At each corner of an overhead carriage, one block joins three things. Take the middle of its top face as datum. A trolley plate, 16 mm thick and 70 mm long, stands on top with M8 threads 24 mm either side of the datum along the rail. A cross beam, 40 x 80 mm, butts on the inboard side 32 mm from the datum, its top flush, with M8 cores 20 and 60 mm down. A lengthwise beam, 40 x 60 mm, butts 35 mm from the datum, centred 12 mm inboard, with M8 cores 32 and 72 mm down. The worst corner hangs 1.3 kN from the trolley. One design should serve all four corners; 240 a year, used indoors.

Three pairs of M8 screws have to cross in one small block, so I start with the holes. All are plain 9 mm holes right through, which also lets the same block serve either end of the carriage. The beams' cores are staggered by 12 mm in height, and the lengthwise screws pass 12 mm beside the trolley's. That leaves at least 3 mm of metal wherever two holes pass each other.

The neighbours' faces give 64 x 70 mm in plan. The height is 95 mm, so the lengthwise beam, which ends 82 mm down, bears on its full end face. The 1.3 kN acts 32 mm from the cross beam's joint: 42 N m, or about 0.7 kN in the lower screw over a 60 mm arm. That is light work for M8.

I mill it from 6061-T6 bar, drill the cross holes in a jig and round the four edges that run along the cross beam to 4 mm.

CAD program (FreeCAD, mm):

```python
"""Corner block."""

import FreeCAD as App
import Part
from FreeCAD import Vector

CLEAR = {4: 4.5, 5: 5.5, 6: 6.6, 8: 9, 10: 11, 12: 13.5, 20: 21, 25: 25.5}  # ISO 273
CORNER, HANGER_PITCH = (64, 70, 95), 48
BEAM_H = 80
BEAM_CORE_V = 20
SIDE_STEP = 12
DOWN = (0, 0, -1)
WEST = (-1, 0, 0)


def on(x, y, z, out):
    """A place on a face, its z axis pointing out of the metal."""
    return Vector(x, y, z), Vector(*out)


def pair(half):
    return (-half, half)


def drill(shape, places, d, depth):
    return shape.cut([Part.makeCylinder(d / 2, depth, point, -out) for point, out in places])


CORNER_END_HOLES = [on(-CORNER[0] / 2, 0, v - BEAM_H / 2, WEST) for v in pair(BEAM_CORE_V)]
CORNER_HANGER_HOLES = [on(0, y, -CORNER[2], DOWN) for y in pair(HANGER_PITCH / 2)]


def corner_side_holes(side):
    return [on(SIDE_STEP, side * CORNER[1] / 2, v - BEAM_H / 2 - SIDE_STEP, (0, side, 0)) for v in pair(BEAM_CORE_V)]


p = Part.makeBox(*CORNER, Vector(-CORNER[0] / 2, -CORNER[1] / 2, -CORNER[2]))
p = drill(p, CORNER_END_HOLES, CLEAR[8], CORNER[0])
p = drill(p, corner_side_holes(1), CLEAR[8], CORNER[1])
p = drill(p, CORNER_HANGER_HOLES, CLEAR[8], CORNER[2])
long_edges = [
    e for e in p.Edges
    if abs(e.Length - CORNER[0]) < 1e-6 and abs(e.CenterOfMass.y) > HANGER_PITCH / 2
]
p = p.makeFillet(4, long_edges)

result = p
Part.show(result)
```
